We need the part that holds down the valve gasket of a relief valve on oil-filled transformers. Heights are from the gasket's seat on the base, radii from the valve's axis.

- Gasket: a flat web 3 mm thick, to be squeezed by 0.5 mm and no more. Its sealing bead stands at 87.5 to 92.5 mm radius, and oil pressure pushes it outwards. Its flexible lip starts at 113 mm and must stay free to bend.
- Base: lands at 87.2 to 96.5 mm and 108 to 113 mm, with a channel between. Twelve M5 threads at 104 mm radius, the first at 15°, in ribs level with the lands. The web has 10 mm holes there.
- Valve disc: its underside closes to 8.5 mm above the seat.

If oil creeps under the gasket, 103 kPa lifts the part with up to 1.27 kN. Hot oil, -40 to 80 °C. 3,000 a year.

The squeeze must come out the same at every screw, whatever the torque. So twelve pads, 9 mm across and 2.5 mm high, pass through the web's holes and seat on the base. They leave the 3 mm web exactly 2.5 mm.

Pads on a thin ring suit die casting in A380, and 3,000 a year carries the die. The pads have 2° of draft, and the ring's inner edge slopes so that it leaves the die. The outer edge would drag in the die if its lower 2.5 mm stood upright, so it leans in by 2° there too, which takes 0.09 mm off it, to 111.9 mm radius.

The inner edge starts at 92.8 mm radius, 0.3 mm outside the bead, and backs it against the oil pressure. The outer edge ends at 112 mm, short of the lip. Both lands are covered, by about 4 mm each.

The ring is 4.5 mm thick. The squeezed web lifts it more than the oil does: rubber of 70 Shore, squeezed by 17%, pushes back with about 1.5 MPa, which on the 5,000 mm² of land under the ring makes 7.5 kN. With the oil's 1.27 kN that is 8.8 kN, or 730 N between two screws, which bends the 19 mm wide section by about 0.03 mm over 54 mm. The web is still squeezed by 0.47 mm there. With its pads it stands 7 mm high, 1.5 mm below the closed disc. Countersunk M5 screws keep that gap clear.

The model, in OpenSCAD:

```openscad
// Clamp ring. z = 0 is the ring's underside, 2.5 mm above the gasket's seat; the pads reach down to the seat.
// SEAT_Z and RING_Z are heights from the underside of the base.

$fn = 96;
eps = 0.01;

DRAFT = 2;
SEAT_Z = 75;
SEAL_R = 90;
BEAD_W = 5;
BEAD_PLAY = 0.3;
WEB_T = 3;
WEB_SQUEEZE = 0.5;
RING_T = 4.5;
RING_R = 112;
RING_SCREW_R = 104;
RING_SCREWS = 12;
RING_PAD_D = 9;
RING_Z = SEAT_Z + WEB_T - WEB_SQUEEZE;

function lean(height, angle = DRAFT) = height * tan(angle);

module at_ring_screws() {
    for (k = [0 : RING_SCREWS - 1])
        rotate([0, 0, (k + 0.5) * 360 / RING_SCREWS])
            translate([RING_SCREW_R, 0, 0])
                children();
}

// A cast boss with draft, this wide at its free end.
module boss(diameter, top, bottom) {
    rotate_extrude()
        polygon([
            [0, top],
            [diameter / 2, top],
            [diameter / 2 + lean(abs(top - bottom)), bottom],
            [0, bottom]
        ]);
}

module clamp_ring_casting() {
    inside = SEAL_R + BEAD_W / 2 + BEAD_PLAY;
    rotate_extrude($fn = 360)
        polygon([
            [inside, 0],
            [RING_R, 0],
            [RING_R - lean(RING_T - 2), RING_T - 2],  // draft
            [RING_R - 1, RING_T],
            [inside + 1, RING_T]
        ]);
    // the pads seat on the base and limit the squeeze
    at_ring_screws()
        boss(RING_PAD_D, SEAT_Z - RING_Z, 1);  // rooted 1 mm inside the ring
}

// 90 degree countersink with its rim at z = 0, and a hole down through depth
module countersink_hole(radius, counter_sink_radius, depth) {
    translate([0, 0, -depth - eps])
        cylinder(h = depth + 2 * eps, r = radius);
    translate([0, 0, -counter_sink_radius])
        cylinder(h = counter_sink_radius + eps, r1 = 0, r2 = counter_sink_radius + eps);
}

difference() {
    clamp_ring_casting();
    at_ring_screws()
        translate([0, 0, RING_T])
            countersink_hole(2.75, 5.6, RING_T + RING_Z - SEAT_Z);  // ISO 10642 M5
}
```
